In an instrument lid a screw presses a heated plate down on samples, and this part ties the reaction, up to 200 N upward, to hinge and latch. From the hinge axis, distances forward and up with the lid shut: the screw's nut turns at 114 forward, with a 20 mm journal, a 24 mm shoulder that rests at 30 up and a 28 mm washer that pushes up from below. The latch turns on a 6 mm pin at 219 forward, 20 up. Two hinge hubs on 8 mm shafts sit with their inner faces at x ±66, each held by M4 screws 10 and 23 mm from the axis on a line rising forward at 55 degrees. Two 7.1 mm guide posts stand beside the nut, at x 53, 56 mm ahead of it, and x −53, 56 mm behind. The plastic cover's bosses end at 19 up, x ±78, 32 and 156 forward. Two longer ones, 7.5 mm thick, pass through this part at x ±39.5, 27 forward, and end at 6 up. The heated plate hangs on four screws with 7.6 mm heads, x ±30, 19 mm ahead of the nut and 19 mm behind, which can rise to 28.7 up. A finger recess 84 mm wide dips behind the latch. 1,500 are built yearly.

Plastic would creep under a load held for hours near a heater, so this is steel: 2 mm galvanised sheet, laser-cut and folded in a shallow hat 132 mm wide.

The flat top holds the nut in a 20.24 mm bore and the guide posts. The edges fold down, then out as flanges that meet the cover's bosses. The side walls run on as arms, forward to the latch pin and back to the hinge, so the force path is one piece without joints.

The latch bends the forward arms. It takes 200 x 114 / 219 = 104 N, 52 N an arm. The weakest section is 56 mm from the pin, where the side wall is only 9 mm deep: 52 x 56 / (2 x 9² / 6) = 108 MPa without the top's help, under the steel's 140 MPa yield. How far the top bends round the nut is to be tested.

The top is cut back 92 mm wide at the front to clear the finger recess. At the rear, an opening leaves a slotted tongue for a cable tie.

The part in build123d (millimetres):

```python
"""Carrier, as it lies with the lid shut: the hinge axis is at y 156, z 194, and forward is -y."""

import math
from functools import cache
from build123d import *

def sin(a): return math.sin(math.radians(a))


def cos(a): return math.cos(math.radians(a))


def both(*spots): return [(s * x, y) for x, y in spots for s in (1, -1)]


LOW = Align.CENTER, Align.CENTER, Align.MIN
MID = 42
HINGE_Y = 156
HINGE_Z = 194
SHAFT_D = 8
HUB_ANGLE = 125
HUB_SCREWS = (10, 23)
PANEL = 194.5
SCOOP_HALF = 42
PIVOT_Y = -63
PIVOT_Z = 214
PIVOT_D = 6
EYE_R = 4.8
STUDS = [(x, MID + y) for x, y in both((30, -19), (30, 19))]
GUIDES = [(53, MID - 56), (-53, MID + 56)]
STEEL, CARRIER_TOP, CARRIER_HALF, BRIM, TIE_Y = 2, 224, 66, 213, 124
CARRIER_SCREWS = both((78, 0), (78, 124))
JOURNAL_D = 20


def folded(plane, points, t, start, end):
    """Sheet t thick, bent along the middle line through points with an inner radius of t."""
    points = [Vector(p) for p in points]
    normals = [Vector(0, 0, 1).cross(b - a).normalized() for a, b in zip(points, points[1:])]
    mitres = [(a + b) * (t / 2 / (1 + a.dot(b))) for a, b in zip(normals[:1] + normals, normals + normals[-1:])]
    with BuildPart() as sheet:
        with BuildSketch(plane.offset(start)) as section:
            Polygon(*[p - m for p, m in zip(points, mitres)], *[p + m for p, m in zip(points, mitres)][::-1], align=None)
            for p, m, a, b in zip(points[1:], mitres[1:], normals, normals[1:]):
                for s, r in ((1, t), (-1, 2 * t)):
                    fillet(section.vertices().sort_by_distance(p + m * math.copysign(1, s * a.cross(b).Z))[0], r)
        extrude(amount=end - start)
    return sheet.part


def hat(top, half, foot, brim, t, y0, y1):
    """A channel with both edges bent outward, given by its outer sizes; top and foot are its middle planes."""
    x = half - t / 2
    return folded(Plane.XZ, [(-brim, foot), (-x, foot), (-x, top), (x, top), (x, foot), (brim, foot)], t, -y1, -y0)


HUB_SPOTS = [(r * cos(HUB_ANGLE), r * sin(HUB_ANGLE)) for r in HUB_SCREWS]


@cache
def make_carrier():
    front, rear, web = -21, HINGE_Y - 10, CARRIER_TOP - 2 * STEEL - 0.5
    relief = CARRIER_SCREWS[2][1] + 6, CARRIER_SCREWS[2][1] + 9
    with BuildPart() as carrier:
        add(hat(CARRIER_TOP - STEEL / 2, CARRIER_HALF, BRIM - STEEL / 2, CARRIER_SCREWS[0][0] + 6, STEEL, front, rear))
        with Locations((0, front, PANEL), (0, relief[0] + 14, PANEL)):
            Box(200, 28, BRIM + STEEL - PANEL, align=LOW, mode=Mode.SUBTRACT)
        with BuildSketch(Plane.YZ.offset(CARRIER_HALF - STEEL), Plane.YZ.offset(-CARRIER_HALF)):  # to the latch and to the hinge
            Polygon((front + 11, web), (PIVOT_Y, PIVOT_Z + EYE_R), (PIVOT_Y, PIVOT_Z - EYE_R), (front + 11, PIVOT_Z - EYE_R - 0.7), align=None)
            Polygon((relief[1], web), (relief[1], 203), (HINGE_Y - 13, 199), (HINGE_Y - 9, HINGE_Z), (HINGE_Y + 9, HINGE_Z), (HINGE_Y - 8, web), align=None)
            with Locations((PIVOT_Y, PIVOT_Z)):
                Circle(EYE_R)
                Circle(PIVOT_D / 2 + 0.1, mode=Mode.SUBTRACT)
            with Locations((HINGE_Y, HINGE_Z)):
                Circle(9)
                Circle(SHAFT_D / 2 + 0.4, mode=Mode.SUBTRACT)
                with Locations(HUB_SPOTS):
                    Circle(2.15, mode=Mode.SUBTRACT)
        extrude(amount=STEEL)
        with BuildSketch(Plane.XY.offset(CARRIER_TOP)) as cuts:
            half = [(16, TIE_Y + 8), (30, TIE_Y - 16), (40, TIE_Y - 16), (52, rear - 6), (52, rear + 6)]  # clears the cover's bosses, and leaves a tongue for the cable tie
            Polygon(*half, *[(-x, y) for x, y in half[::-1]], align=None)
            fillet(cuts.vertices(), 3)
            with Locations((0, front)):
                RectangleRounded(2 * SCOOP_HALF + 8, 38, 4)
            with Locations((0, MID)):
                Circle(JOURNAL_D / 2 + 0.12)
            with Locations(STUDS):
                Circle(5.5)
            with Locations(GUIDES):
                Circle(3.55)
            with Locations(CARRIER_SCREWS):
                Circle(2)
            with Locations(both((4.5, TIE_Y))):
                SlotOverall(6, 3, 90)
        extrude(amount=BRIM - STEEL - CARRIER_TOP, mode=Mode.SUBTRACT)
    return carrier.part


result = make_carrier()
```
